- Front wall and floor of the box that guards a rotary indexer's motor and wiring from flood coolant and chips.
- Datum: x right from the spindle's axis, y back from the work face, z up from the machine table.
- Outer faces: front y 33, floor z 10. Right end x 412.
- Neighbours joined coolant-tight: flange at x 100.6; back sheet, inner face y 177.5; top strip at z 223, stepping to z 265 at x 190.
- Cable hood on the front: window 150 × 76 centred at x 300, z 186; M5 screws at x 200.5 and 399.5, z 121 and 184, and at x 300, z 121.
- Air-line clips, M5: x 222, 300, 378, z 245.5.
- M5 earth stud: x 262, z 236. Air inlet, G1/8: x 203.5, z 256.
- Three tags: x 155, z 170.5, 185.5, 200.5; rivets 33 apart.
- It carries hood and cables. 400 a year.

Coolant strikes the front and gathers at the bottom, so front wall and floor are one sheet with a single bend. That leaves no seam along the lower front edge. The sheet is 2.5 mm mild steel, laser-cut, bent to an inner radius of one thickness, and painted after the box is welded.

- **Outline:** the front's upper edge steps from 223 to 265 mm with the top strip, so the strip fits behind it and can be welded along its whole length. The floor stops at y 177.5, against the back sheet.
- **Screw points:** M5 cut straight into the sheet would have only 2.5 / 0.8 = 3 threads. Eight 6.4 mm holes take pressed-in nuts instead, with closed ends so that coolant cannot follow the screws inside.
- **Openings:** the cable window has 10 mm corners. An 11 mm hole passes the air inlet, a 5 mm hole holds the earth stud, and six 2.1 mm holes take the tags' rivets.

At 311 mm the piece is too long for our tumbler, so its open edges are chamfered 0.3 mm on the mill.

The part in CadQuery (millimetres):

```python
"""Cover shell."""

import cadquery as cq


def grid(us, vs):
    return [(u, v) for u in us for v in vs]


BODY_RIGHT = 92
POWER_SOCKET_X = 262
WALL = 2.5
CLINCH_D = 6.4
MOUNT_AT = BODY_RIGHT + 1.6
MOUNT_T = 7
COVER_AT = MOUNT_AT + MOUNT_T
COVER_FRONT, COVER_BACK, COVER_BOTTOM, COVER_STEP, COVER_TOP, RISER, COVER_END = 33, 180, 10, 223, 265, 190, 412
EARTH = (POWER_SOCKET_X, 236)
LINE_Z = 256
CLIP_DROP = 10.5
VALVE_X = 203.5
TAG_X = 155
TAG_ZS = (170.5, 185.5, 200.5)
TAG_RIVETS = 16.5
HOOD_X = 300
CABLE_WINDOW = (150, 76)
CABLE_WINDOW_Z = 186
CLIP_XS = (HOOD_X - 78, HOOD_X, HOOD_X + 78)
CLIP_PLACES = grid(CLIP_XS, (LINE_Z - CLIP_DROP,))
BASE_PLACES = grid((HOOD_X - 99.5, HOOD_X + 99.5), (121, 184)) + [(HOOD_X, 121)]

SIDE_OUTLINE = [
    (COVER_AT, COVER_BOTTOM),
    (COVER_END, COVER_BOTTOM),
    (COVER_END, COVER_TOP),
    (RISER, COVER_TOP),
    (RISER, COVER_STEP),
    (COVER_AT, COVER_STEP),
]
TAG_PLACES = grid((TAG_X - TAG_RIVETS, TAG_X + TAG_RIVETS), TAG_ZS)
INNER_BACK = COVER_BACK - WALL
SHELL_SECTION = [
    (COVER_FRONT, COVER_BOTTOM),
    (INNER_BACK, COVER_BOTTOM),
    (INNER_BACK, COVER_BOTTOM + WALL),
    (COVER_FRONT + WALL, COVER_BOTTOM + WALL),
    (COVER_FRONT + WALL, COVER_TOP),
    (COVER_FRONT, COVER_TOP),
]
MIDDLE_X = (COVER_AT + COVER_END) / 2

# the sheet, bent to an inner radius of one thickness
shell = (
    cq.Workplane("YZ", origin=(COVER_AT, 0, 0))
    .polyline(SHELL_SECTION)
    .close()
    .extrude(COVER_END - COVER_AT)
    .edges(cq.selectors.NearestToPointSelector((MIDDLE_X, COVER_FRONT, COVER_BOTTOM)))
    .fillet(2 * WALL)
    .edges(cq.selectors.NearestToPointSelector((MIDDLE_X, COVER_FRONT + WALL, COVER_BOTTOM + WALL)))
    .fillet(WALL)
)

# the outline seen from the front
outline = (
    cq.Workplane("XZ", origin=(0, COVER_BACK, 0))
    .polyline(SIDE_OUTLINE)
    .close()
    .extrude(COVER_BACK - COVER_FRONT)
    .edges("|Y and >Z")
    .fillet(2 * WALL)
    .edges(cq.selectors.NearestToPointSelector((RISER, (COVER_FRONT + COVER_BACK) / 2, COVER_STEP)))
    .fillet(WALL)
)

window = (
    cq.Workplane("XZ", origin=(HOOD_X, COVER_FRONT + WALL, CABLE_WINDOW_Z))
    .rect(*CABLE_WINDOW)
    .extrude(WALL)
    .edges("|Y")
    .fillet(10)
)

front = cq.Workplane("XZ", origin=(0, COVER_FRONT, 0))

result = (
    shell.intersect(outline)
    .cut(window)
    .copyWorkplane(front)
    .pushPoints(CLIP_PLACES + BASE_PLACES)
    .hole(CLINCH_D, WALL)
    .copyWorkplane(front)
    .pushPoints([EARTH])
    .hole(5, WALL)
    .copyWorkplane(front)
    .pushPoints([(VALVE_X, LINE_Z)])
    .hole(11, WALL)
    .copyWorkplane(front)
    .pushPoints(TAG_PLACES)
    .hole(2.1, WALL)
)
```
